Three shallow bays in the underside of a drone's left stabiliser half have to be closed, smooth with the surface round them.

x runs left from the centre plane and y aft from the nose. The bays lie side by side at x 32 to 90, 94 to 154 and 158 to 218, with 3.5 mm ribs between. Their front edge slants from y 1163.5 at x 32 to y 1195 at x 218. They all end at y 1230, where a spar's bed begins: 8 mm of foam with a slot about 1.5 mm wide along its middle, which also has to be covered. The underside is flat, and its foam can be recessed.

Air pressure reaches 383 Pa. The tail sits far behind the balance point, so weight here costs more weight in the nose. Once closed, it stays closed. Annual quantity: 2,000.

The underside is flat, so this needs no mould: foam sheet, die-cut, 1.5 mm thick.

One piece covers all three bays and is glued to the ribs between them, which keeps the free span short. Over the largest bay, 58 mm wide, 383 Pa bends the sheet with roughly 0.3 × 0.000383 × 58² / 1.5² = 0.17 N/mm². That is little for a dense foam.

The outline is a plain four-sided shape from x 28 to 222. It laps the bays by 4 mm at the front and both ends for glue. The front edge follows the slant, from y 1158.7 to 1191.5. The rear edge is at y 1238.5, so the sheet also covers the spar's bed. It weighs about 3 g at 150 kg/m³.

CAD program (CadQuery, mm):

```python
"""Stabiliser sheet left."""

import cadquery as cq

SHEET = 1.5
STAB_ROWS = [(0, 1140, 5), (219, 1177, 5), (229, 1181, 5), (238, 1189, 5), (245, 1201, 4.4), (249, 1214, 3.4), (251, 1230, 2)]  # x, leading edge, half thickness at the hinge
STAB_SHEET_SPANS = {1: (28, 222), -1: (82, 222)}
STAB_SHEET_NOSE = 14
STAB_SHEET_END = 1238.5


def stab_sheet_plan(side):
    (_, root_y, _), (tip_x, tip_y, _) = STAB_ROWS[:2]
    xs = sorted(side * x for x in STAB_SHEET_SPANS[side])
    return [(x, root_y + (tip_y - root_y) * abs(x) / tip_x + STAB_SHEET_NOSE) for x in xs] + [(x, STAB_SHEET_END) for x in xs[::-1]]


outline = stab_sheet_plan(1)

result = cq.Workplane("XY").polyline(outline).close().extrude(SHEET)
```
